- Takes the torque from a chain wheel into the sprocket shaft of a tracked mower.
- Datum: the end face of the shaft bearing's inner ring; distances run away from the bearing.
- Shaft: 35 mm, ending at 67 mm, with two opposite keys 10 × 8 × 63 mm that stand 3 mm out of it.
- The bearing is 35 × 72 mm. The part bears on its inner ring only.
- A 48 mm washer and an M10 bolt clamp the stack from the shaft's end.
- The chain wheel is a weldable steel plate, 7.2 mm thick with a 54 mm bore. It sits from 17.9 to 25.1 mm.
- A sheet guard at 57 mm has a 58 mm hole for the part.
- Torque: 400 N m peak, in both directions.
- 600 a year.

The plate wheel is to be welded on, so the hub is S355, turned from bar in two set-ups and then broached.

It is 68 mm long, 1 mm more than the shaft, so the end washer clamps the hub and not the shaft. That length also covers the 63 mm keys. At 400 N m the keys carry 22.9 kN between them. Over 53 mm of straight flank, 3 mm high, and counting the pair as one and a half keys, that is 96 MPa.

A 46 mm nose, 4 mm long, touches the inner ring and keeps the 60 mm body off the bearing's outer ring. The body ends in a step at 17.9 mm. The wheel slides on over the 54 mm seat and is welded against that step, which sets the chain line. The same seat runs on through the guard's 58 mm hole with 2 mm to spare all round.

The model, in build123d:

```python
"""Chain hub. A plate wheel is welded against its step; its nose bears on the bearing's inner ring.
The end face of that ring, the brief's datum, is at z = -5; distances from it run toward -z."""

from build123d import *

PLATE_OUT = 523.5
PLATE_T = 5
KEYED_HUB = 68
SHAFT_D = 35
SHAFT_COLLAR = 46
KEY_W = 10
CHAIN_X = 497
CHAIN_WHEEL_T = 7.2
CHAIN_HUB_D, CHAIN_HUB_SEAT = 60, 54
UP = (Align.CENTER, Align.CENTER, Align.MIN)
CUT = Mode.SUBTRACT


def outline(points, corner=0):
    """A closed outline with rounded corners; a point's third number is a radius of its own."""
    if sum(a[0] * b[1] - b[0] * a[1] for a, b in zip(points, (*points[1:], points[0]))) < 0:
        points = points[::-1]
    face = Face(Wire.make_polygon([p[:2] for p in points]))
    for x, y, radius in (p for p in points if len(p) == 3):
        face = face.fillet_2d(radius, face.vertices().sort_by_distance((x, y, 0))[:1])
    return face.fillet_2d(corner, face.vertices()) if corner else face


def half_section(profile, corner=0):
    """An (r, z) profile, ready to be revolved about z."""
    return Plane.XZ * outline(profile, corner)


HUB_BORE = SHAFT_D + 0.04
KEYWAY_TO = SHAFT_D / 2 + 3.3
CHAIN_HUB_Z = -PLATE_T - KEYED_HUB
CHAIN_HUB_STEP = CHAIN_X + CHAIN_WHEEL_T / 2 - PLATE_OUT

bore, seat, r, nose = HUB_BORE / 2, CHAIN_HUB_SEAT / 2 - 0.05, CHAIN_HUB_D / 2, SHAFT_COLLAR / 2
low, high = CHAIN_HUB_Z, -PLATE_T
with BuildPart() as hub:
    revolve(half_section([(bore + 0.5, low), (seat - 1, low), (seat, low + 1), (seat, CHAIN_HUB_STEP), (r, CHAIN_HUB_STEP), (r, high - 4), (nose, high - 4), (nose, high),
                          (bore + 0.5, high), (bore, high - 0.5), (bore, low + 0.5)]), Axis.Z)
    with Locations((0, 0, low)):
        Box(2 * KEYWAY_TO, KEY_W, KEYED_HUB, align=UP, mode=CUT)

result = hub.part
```
